Condensate from a cold well drips into the plinth of a household robot. It should be caught in something the user can empty without tools. Distances run inwards from the plinth's outer face, heights from the channel's floor.

- The way in is a window 35 mm wide and 30 mm high in a 3 mm wall, with its sill level with the channel's floor.
- The channel is 35 mm wide and runs from 32 to 104.5 mm, where a wall closes it. The opening in its floor is 20 mm wide and runs from 96 to 104 mm.
- The drain tube ends 88 mm in, 6 mm off the channel's centreline and 31 mm high.
- Hold at least 60 ml. If it is forgotten, the surplus must leave at the inner end, where the channel's floor is open.
- It must not creep out when the robot drives.
- Stand out no more than 20 mm.
- 10 a year.

I make a small drawer, 104 x 34 x 28 mm, printed in PA12 because catch, grip and overflow then come in one piece without a mould. It has 0.5 mm of play at each side in the channel, and its rim passes 3 mm under the drain.

Walls and floor are 2 mm. A notch in the inner end, 10 mm wide and 3 mm deep, sets the water level 23 mm above the inside floor: 100 × 30 × 23 mm is 69 ml. Anything more runs out there and falls through the channel's opening. With a flat end wall it would have no free way: the drawer's floor would cover the opening, and pushed right home the inner end would shut the notch against the channel's end wall. So the drawer's end wall steps in by 3 mm over the notch's 10 mm width, from the rim down through the floor. That keeps at least 2.5 mm of the opening clear and costs 14 × 3 × 23 mm, or 1 ml, so the drawer still holds 68 ml.

A ridge under the outer end, 1.2 mm deep, drops behind the window's sill and keeps the drawer in. The window leaves 2 mm above the rim, so the user lifts the drawer over the sill and pulls. The ridge has a sloping inner side and rides up by itself on the way in. A hooked lip at the top, 10 mm out, gives the fingers a hold.

CAD program (CadQuery, mm):

```python
"""Drip tray. A drawer in the plinth. Lifted over its catch, it pulls out without tools.

x runs outwards from the drawer's inner end, which lies 104 mm inside the plinth's outer face; z = 0 is the channel's floor.
"""

import cadquery as cq

SKIRT_T = 3
TRAY_SIZE = (104, 34, 28)
TRAY_WALL = 2
TRAY_PLAY = 0.5
TRAY_CATCH = 1.2
TRAY_STEP = 3  # the end wall steps in so far at the overflow


def block(length, width, height, x=0, z=0):
    return cq.Workplane("XY", origin=(x, 0, z)).box(length, width, height, centered=(False, True, False))


length, width, height = TRAY_SIZE
tray = block(length, width, height).edges("|Z").fillet(3)
cavity = (
    block(length - 2 * TRAY_WALL, width - 2 * TRAY_WALL, height - TRAY_WALL, TRAY_WALL, TRAY_WALL)
    .edges("|Z")
    .fillet(3)
)
catch = (  # catch behind the skirt's sill
    cq.Workplane("XZ", origin=(length - SKIRT_T - TRAY_PLAY, 0, 0))
    .polyline([(0, 0), (-8, 0), (-2, -TRAY_CATCH), (0, -TRAY_CATCH)])
    .close()
    .extrude(width / 2 - 4, both=True)
)
grip = (
    cq.Workplane("XZ", origin=(length, 0, height))
    .polyline([(0, 0), (0, -2), (8, -2), (8, -8), (10, -8), (10, 0)])
    .close()
    .extrude(width / 2 - 4, both=True)
)

result = (
    tray.cut(cavity)
    .union(block(TRAY_STEP + TRAY_WALL, 2 * (5 + TRAY_WALL), height))  # the stepped end wall
    .cut(block(TRAY_STEP, 10, height))  # the overflow's way down to the channel's opening
    .cut(block(TRAY_STEP + TRAY_WALL, 10, 3, z=height - 3))  # overflow notch
    .union(catch)
    .union(grip)
)
```
